A floor scale's deck is a 6 mm steel plate on a frame of edge tubes, with three parallel ribs beneath it. Design the rib; 75 a year.

It spans 1190 mm between the inner faces of the edge tubes and is welded to them and to the plate. The plate's underside is 104 mm above the floor; keep at least 25 mm free above the floor.

Worst load: a 1500 kg pallet on nine blocks puts 1667 N on the middle rib at midspan and at 540 mm to each side of it.

Cables cross the rib 30 mm below the plate: the load cells' leads, 6 mm thick, at 570 mm to each side of midspan, and on one rib the scale's 8 mm cable at midspan. They need a rubber sleeve of 14 mm outside. The underside gets wet, and the whole deck is powder-coated after welding.

The pallet's blocks bend the middle rib with 2500 x 0.595 - 1667 x 0.54 = 587 N m. I take rectangular tube, 40 wide and 60 high with a 4 mm wall, in S235. With about 10,300 mm³ that gives 57 MPa, a quarter of the yield strength, before the plate helps. The rib ends 44 mm above the floor.

A closed tube also resists twisting when a block lands beside it, which a flat bar on edge wouldn't. It is sawn square to 1190 mm to fit between the edge tubes.

The leads pass through three 14 mm cross holes, at midspan and 570 mm to each side, drilled through both walls. They sit at half height, exactly 30 mm below the plate, where the bending stress is small. So even the hole at midspan costs almost no strength. All three ribs are alike.

The rib's inside stays bare, and without a drain, liquid from the wash before coating, or water that creeps past the sleeves, would stand 19 mm deep below the cross holes. Two 8 mm holes let it out. They go through the bottom wall only, 500 mm to each side of midspan, where the moment is 2500 x 0.095 - 1667 x 0.04 = 171 N m and the bending stress is under 20 MPa.

CAD program (build123d, mm):

```python
"""Deck rib, lengthwise along x and upright along z; the origin is its centre, 30 mm below the plate."""

from build123d import *

def grid(xs, ys):
    return [(x, y) for x in xs for y in ys]


def both(size, about=0):
    return (about - size / 2, about + size / 2)


DECK = 1250
EDGE_W, EDGE_H, DECK_WALL, DECK_R = 30, 60, 4, 8
RIB_W = 40
RIB_L = DECK - 2 * EDGE_W
FOOT_AT = 570
RIB_HOLE, RIB_HOLE_YS = 14, (-FOOT_AT, 0, FOOT_AT)
RIB_DRAIN, RIB_DRAIN_PITCH = 8, 1000
CUT = Mode.SUBTRACT
FRONT = Rot(90, 0, 0)


def boss(d, z0, z1, at=((0, 0),), on=Location(), mode=Mode.ADD):
    with Locations(*[on * Pos(x, y, (z0 + z1) / 2) for x, y in at]):
        Cylinder(d / 2, abs(z1 - z0), mode=mode)


def bore(d, z0, z1, at=((0, 0),), on=Location()):
    boss(d, z0, z1, at, on, CUT)


def box_section(w, h, wall, r, plane):
    with BuildSketch(plane) as section:
        RectangleRounded(w, h, r)
        RectangleRounded(w - 2 * wall, h - 2 * wall, r - wall, mode=CUT)
    return section.sketch


with BuildPart() as rib:
    extrude(box_section(RIB_W, EDGE_H, DECK_WALL, DECK_R, Plane.YZ), RIB_L / 2, both=True)
    bore(RIB_HOLE, *both(RIB_W), grid(RIB_HOLE_YS, [0]), FRONT)
    bore(RIB_DRAIN, -EDGE_H, 0, grid(both(RIB_DRAIN_PITCH), [0]))  # drains, through the bottom wall only

result = rib.part
```
